This piece bolts a small servo motor to its machine and carries the front bearing. Datum: the mounting face, with z rearward.

- Machine: 60 mm square face, 50 h7 pilot 3 mm proud, four M5 screws on a 70 mm circle at 45°.
- Bearing: 15 × 35 × 11 mm, front face at z −1.2, held by retaining compound and backed by a 35 × 1.5 bore circlip. The shaft in front of it is 15 mm thick.
- Motor frame: starts at z 8.5, bore 53 H7, outside 60 mm over its flats with relieved corners. Four M3 bolts arrive from behind on a 60 mm circle, 30° either side of vertical, and end at z 1.1.
- The potted winding begins at z 13.4 inside a 38.4 mm circle; outside that, its face slopes forward at 45° to z 11.9.

The bearing brings 321 N radially and 138 N forward, or 58 N rearward when the shaft is pushed in; the motor's torque peaks at 3.8 N m. We build 30,000 a year.

Bearing, pilot and frame must share one axis, and the volume pays for a die. So I cast it in A380 and turn the three fits: pilot 50 h7, seat 35 H6 and a 52.97 mm spigot for the frame.

The seat reaches forward into the pilot, where a 3 mm wide shoulder takes the forward thrust. A 0.3 mm relief inside it keeps the inner ring free. Behind the bearing come the groove for the circlip, which backs up the retaining compound against the rearward push, and a boss that ends at z 13, 0.4 mm short of the winding. Its 1.5 mm chamfer clears the resin's step.

Solid metal between boss and spigot would be a thick lump in the casting. A cored ring, drafted 3° on each side and 10.5 mm deep, leaves 3 mm round the bearing and about 2 mm in the spigot.

The corners are 7 mm thick under the M5 heads. The M3 threads run right through, which gives the bolts about 7 mm of engagement. The shaft hole is 16 mm, 0.5 mm clear all round.

CAD program (CadQuery, mm):

```python
"""Front flange."""

import math
import cadquery as cq

SQUARE = 60
TOP_FLAT_W, TOP_SLOPE = 38, 10
SIDE_FLAT_W, SIDE_SLOPE = 35, 22
RELIEF_R = 4
EDGE_R = 1
SCREW_CIRCLE = 60
FRAME_SCREW_ANGLES = (60, 120, 240, 300)
M3 = 3
LEAD_IN = 0.3
CAST_DRAFT = 1.5
FRAME_AT = 8.5
FLANGE_T = 7
FLANGE_CORNER_R = 4
BOLT_CIRCLE, BOLT_HOLE = 70, 5.8
PILOT_D, PILOT_H = 50, 3
SHAFT_HOLE, SHAFT_HOLE_CHAMFER = 16, 1.2
FRONT_BEARING = (15, 35, 11)  # 6202
FRONT_BEARING_AT = -1.2
SEAT_RELIEF_D, SEAT_RELIEF = 29, 0.3  # clears the inner ring
CIRCLIP_GROOVE_D, CIRCLIP_GROOVE_W = 37, 1.6  # DIN 472 35 x 1.5
FRONT_BOSS_D, FRONT_BOSS_AT, FRONT_BOSS_CHAMFER = 41, 13, 1.5
FLANGE_POCKET_D, FLANGE_POCKET_AT = 48.6, 2.5
CAST_FILLET = 1
FRAME_FRONT_BORE = 53
SPIGOT_PLAY, SPIGOT_H = 0.03, 2.5  # the spigot in the frame's bore: play on diameter, and reach
FRONT_SPIGOT_D = FRAME_FRONT_BORE - SPIGOT_PLAY


def polar(radius, angle):
    return radius * math.cos(math.radians(angle)), radius * math.sin(math.radians(angle))


def ring_of(diameter, angles):
    return [polar(diameter / 2, angle) for angle in angles]


def slope(angle):
    return math.tan(math.radians(angle))


def round_piece(*points):
    """A round piece, from its half section through points (radius, z)."""
    return cq.Workplane("XZ").polyline(points).close().revolve(360, (0, 0, 0), (0, 1, 0))


def body_corners():
    """The corners of the body's section."""
    half, steep, shallow = SQUARE / 2, slope(TOP_SLOPE), slope(SIDE_SLOPE)
    top, side = TOP_FLAT_W / 2, SIDE_FLAT_W / 2
    root = (top + steep * (half - side - half * shallow)) / (1 - steep * shallow)
    corner = [(half, side), (root, side + (half - root) * shallow), (top, half)]
    upper = corner + [(-x, y) for x, y in reversed(corner)]
    return upper + [(-x, -y) for x, y in upper]


def flange_boss():
    """The end of the bearing boss, which stands higher than the spigot."""
    foot, shoulder = FRAME_AT + SPIGOT_H, FRONT_BOSS_AT - FRONT_BOSS_CHAMFER
    side = [(FRONT_BOSS_D / 2 + (FRONT_BOSS_AT - z) * slope(2 * CAST_DRAFT), z) for z in (foot, shoulder)]
    return round_piece((0, foot), *side, (FRONT_BOSS_D / 2 - FRONT_BOSS_CHAMFER, FRONT_BOSS_AT), (0, FRONT_BOSS_AT))


def flange_pocket():
    """The cored ring between the flange's bearing boss and its spigot."""
    lean = slope(2 * CAST_DRAFT)
    deep = FRONT_BOSS_AT - FLANGE_POCKET_AT
    inner, outer = FRONT_BOSS_D / 2, FLANGE_POCKET_D / 2
    ring = round_piece((inner, FRONT_BOSS_AT), (inner + deep * lean, FLANGE_POCKET_AT),
                       (outer - deep * lean, FLANGE_POCKET_AT), (outer, FRONT_BOSS_AT))
    return ring.faces("<Z").edges("%CIRCLE").fillet(CAST_FILLET)


bore, seat_end = FRONT_BEARING[1] / 2, FRONT_BEARING_AT + FRONT_BEARING[2]
spigot, spigot_end = FRONT_SPIGOT_D / 2, FRAME_AT + SPIGOT_H

plate = (
    cq.Workplane("XY", origin=(0, 0, FLANGE_T))
    .workplane(invert=True)
    .placeSketch(cq.Sketch().rect(SQUARE, SQUARE).vertices().fillet(FLANGE_CORNER_R))
    .extrude(FLANGE_T, taper=CAST_DRAFT)
)
body = (
    cq.Workplane("XY", origin=(0, 0, FLANGE_T))
    .polyline(body_corners())
    .close()
    .extrude(FRAME_AT - FLANGE_T)
    .edges("|Z and (not (<X or >X or <Y or >Y))")
    .fillet(RELIEF_R)
    .edges("|Z and (<X or >X or <Y or >Y)")
    .fillet(EDGE_R)
)
flange = (
    plate.union(body)
    .union(round_piece(  # pilot and spigot
        (0, -PILOT_H), (PILOT_D / 2 - LEAD_IN, -PILOT_H), (PILOT_D / 2, LEAD_IN - PILOT_H), (PILOT_D / 2, FLANGE_T),
        (spigot, FLANGE_T), (spigot, spigot_end - LEAD_IN), (spigot - LEAD_IN, spigot_end), (0, spigot_end)))
    .cut(flange_pocket())
    .union(flange_boss())
    .cut(round_piece(  # shaft hole, bearing seat and circlip groove
        (0, -PILOT_H), (SHAFT_HOLE / 2 + SHAFT_HOLE_CHAMFER, -PILOT_H), (SHAFT_HOLE / 2, SHAFT_HOLE_CHAMFER - PILOT_H),
        (SHAFT_HOLE / 2, FRONT_BEARING_AT - SEAT_RELIEF), (SEAT_RELIEF_D / 2, FRONT_BEARING_AT - SEAT_RELIEF),
        (SEAT_RELIEF_D / 2, FRONT_BEARING_AT), (bore, FRONT_BEARING_AT), (bore, seat_end),
        (CIRCLIP_GROOVE_D / 2, seat_end), (CIRCLIP_GROOVE_D / 2, seat_end + CIRCLIP_GROOVE_W), (bore, seat_end + CIRCLIP_GROOVE_W),
        (bore, FRONT_BOSS_AT - LEAD_IN), (bore + LEAD_IN, FRONT_BOSS_AT), (0, FRONT_BOSS_AT)))
)

result = (
    flange.copyWorkplane(cq.Workplane("XY").workplane(invert=True))  # the mounting face
    .polarArray(BOLT_CIRCLE / 2, 45, 360, 4)
    .cskHole(BOLT_HOLE, BOLT_HOLE + 2 * LEAD_IN, 90)
    .pushPoints(ring_of(SCREW_CIRCLE, FRAME_SCREW_ANGLES))
    .cskHole(M3, M3 + 2 * LEAD_IN, 90)
)
```
